A swinging gate at the end of a roller table stops dies from rolling into an open bath. A hand tips it back by 85 degrees to let a die pass; then it must stand up again by itself. This part does that, and it is also the gate's foot.

Measured from the gate's axle, outward meaning toward the bath:
- The gate's bar weighs 0.8 kg, with its centre 10 mm outward and 37 mm up.
- Two stainless side plates, 712 mm apart inside, join bar and part.
- The deck is 38 mm below the axle. The upright gate rests on it through this part.
- A roller of 25 mm radius turns on the same axle and must stay clear.
- A 100 kg die may hit the bar at 0.3 m/s.
- Wet with alkaline cleaner. 12 a year.

Between roller and deck there are only 13 mm, so the weight has to be flat and long. A stainless flat bar of 25 x 8 mm, sawn to 712 mm, fills the width between the side plates and weighs 1.1 kg. It is welded to them and passivated.

It lies 1 to 26 mm outward, with its underside 38 mm below the axle and 5 mm of air under the roller. When a die pushes the bar outward, the weight presses on the deck and the gate cannot give way.

Tipped by 85 degrees, the bar's centre lies 36 mm behind the axle and the weight's 35 mm in front. The balance is 1.12 x 35 - 0.8 x 36, about 10 kg mm toward upright, so the gate returns. A weight lighter than the bar would leave it lying down. Solid bar also traps no liquid.

CAD program (CadQuery, mm):

```python
"""Gate weight.

The origin is the weight's own centre, 13.5 mm outward of the gate's axle and 34 mm below it.
x points outward, y up, and z runs along the axle.
"""

import cadquery as cq

DECK_Z = 890
DECK_T = 2
TABLE_L = 780
RAIL_FLANGE = 30
ROLLER_Z = 930
ROLLER_SPAN = TABLE_L - 2 * RAIL_FLANGE
TABLE_ROLLER_L = ROLLER_SPAN - 10
STOP_DROP = ROLLER_Z - DECK_Z - DECK_T
STOP_PLAY = 1
STOP_WEIGHT = ((1, 26), (-STOP_DROP, 8 - STOP_DROP))


def span(ends):
    return ends[1] - ends[0]


section = STOP_WEIGHT
roller_length = TABLE_ROLLER_L

result = cq.Workplane("XY").box(*map(span, section), roller_length + 2 * STOP_PLAY)
```
